- Drives two wheels of an outdoor pipe crawler from one gear; 120 needed a year.
- Positions run from the middle between the drive's side walls.
- Two bearings, 12 mm bore and 8 mm wide, have their inner faces at ±73.65.
- The gear has a 12.02 mm bore, to slide over a 12 mm seat, and a 45 mm pitch circle. It fills 55.5 to 73.65 on one side, with teeth near 60.
- Wheel hubs, 12 mm bore, run from ±81.65 to ±103.5 and must be drawn against the bearings.
- Keys are 4 × 4 × 12 mm.
- Between gear and middle it passes a 15 mm hole.
- Torque 6 N m, 12 N m at peak, at 11 rpm. Up to 600 N on each wheel, centred at ±98.
- Damp, -30 to 45 °C.

Wheels outside the bearings bend the axle: 600 N × 20.5 mm = 12.3 N m. At peak torque the tooth force adds up to 8.7 N m. The weakest section is the gear's key seat, with about 132 mm³ left, so bending reaches some 159 MPa. Stainless 303 yields near 240 MPa, resists damp and turns well. With the torque's 40 MPa of shear the peak equals 173 MPa, so it does not bend the axle for good.

Long running is another matter, as the bending reverses at every turn, a million times in 1500 hours. At 6 N m the moments make 12.3 + 4.3 = 16.6 N m, or 98 MPa on the full 12 mm section. The ends of the key seat about double that, to 196 MPa, and machined 303 endures only some 190 MPa. So in 303 the axle could crack at the gear. I therefore choose stainless 17-4PH, condition H1150, which endures about 300 MPa; even the peak, doubled, stays near 250 MPa. It resists damp no worse, but turns more slowly. The bar is bought already aged, as ageing after turning would shrink the seats by some 0.01 mm. Sharp shoulder roots would start cracks too, so both have a 0.2 mm radius, which keeps the rise in stress there to about double as well. The 0.3 mm chamfers of gear and bearing clear it.

Unlike 303, this steel is magnetic. Where a wheel holds a magnet round its hub, the axle leaks some of the flux, by my estimate less than a tenth. I ask the wheels' designer to allow for that in their grip.

I start from 14.29 mm bar and leave the middle untouched. It passes the 15 mm hole and forms both shoulders. One stands at 55.5 mm, so the gear is trapped between it and the bearing. The other, at 73.65 mm, stops the opposite bearing.

Bearing seats are 12 mm. Outside them the ends drop to 11.97 mm, so the hubs slide on. The ends stop at ±102 mm, 1.5 mm inside the hubs, and are tapped M5; an end screw can then pull the wheel home. Three key seats, 2.5 mm deep, lie on one side and are milled in one clamping.

The part in CadQuery (millimetres):

```python
"""Axle, of stainless steel 17-4PH in condition H1150, turned from bar that is already aged."""

import cadquery as cq

SIDE_Y = 73.65
BEARING_BORE = 12
BEARING_W = 8
GEAR_Y = 55.5
AXLE_BAR, AXLE_HALF, AXLE_END_D = 14.287, 102, 11.97
ROOT_R = 0.2  # in both shoulder roots, against fatigue; the 0.3 chamfers of gear and bearing clear it
KEY_W = 4
KEY_L = 12
KEY_SEAT = 2.5
KEY_PLACES = (-93, 64.5, 93)
HUB_Y = SIDE_Y + BEARING_W
POINT = 0.3  # height of a drill's point over its diameter
THREAD_D, THREAD_PITCH, THREAD_DEPTH = 5, 0.8, 13


def axle_end(shoulder):
    """From the end's middle to the shoulder that the bearing, or the gear, stops on."""
    r, seat = AXLE_END_D / 2, BEARING_BORE / 2
    return [
        (0, AXLE_HALF),
        (r - 0.6, AXLE_HALF),
        (r, AXLE_HALF - 0.6),
        (r, HUB_Y + 0.5),
        (seat, HUB_Y),
        (seat, shoulder),
        (AXLE_BAR / 2 - 0.4, shoulder),
        (AXLE_BAR / 2, shoulder - 0.4),
    ]


def is_root(edge):
    """Whether a circle lies where a seat meets its shoulder."""
    z = edge.Center().z
    at_shoulder = min(abs(z - GEAR_Y), abs(z + SIDE_Y)) < 1e-3
    return at_shoulder and abs(edge.radius() - BEARING_BORE / 2) < 1e-3


KEY_FLOOR = BEARING_BORE / 2 - KEY_SEAT

# the turned body
axle = (
    cq.Workplane("XZ")
    .polyline([*axle_end(GEAR_Y), *((r, -z) for r, z in reversed(axle_end(SIDE_Y)))])
    .close()
    .revolve(360, (0, 0), (0, 1))
    .edges("%CIRCLE")
    .filter(is_root)
    .fillet(ROOT_R)
)

# keyways
keyways = (
    cq.Workplane("YZ")
    .workplane(offset=KEY_FLOOR)
    .pushPoints([(0, z) for z in KEY_PLACES])
    .slot2D(KEY_L, KEY_W, 90)
    .extrude(KEY_W)
)

# tapped hole in each end
core = (THREAD_D - THREAD_PITCH) / 2
drilled_depth = THREAD_DEPTH + 3 * THREAD_PITCH
tapped = (
    cq.Workplane("XZ", origin=(0, 0, AXLE_HALF))
    .polyline(
        [
            (0, 0),
            (THREAD_D / 2, 0),
            (THREAD_D / 2, -THREAD_DEPTH),
            (core, -THREAD_DEPTH),
            (core, -drilled_depth),
            (0, -drilled_depth - 2 * POINT * core),
        ]
    )
    .close()
    .revolve(360, (0, 0), (0, 1))
)

result = axle.cut(keyways).cut(tapped).cut(tapped.mirror("XY"))
```
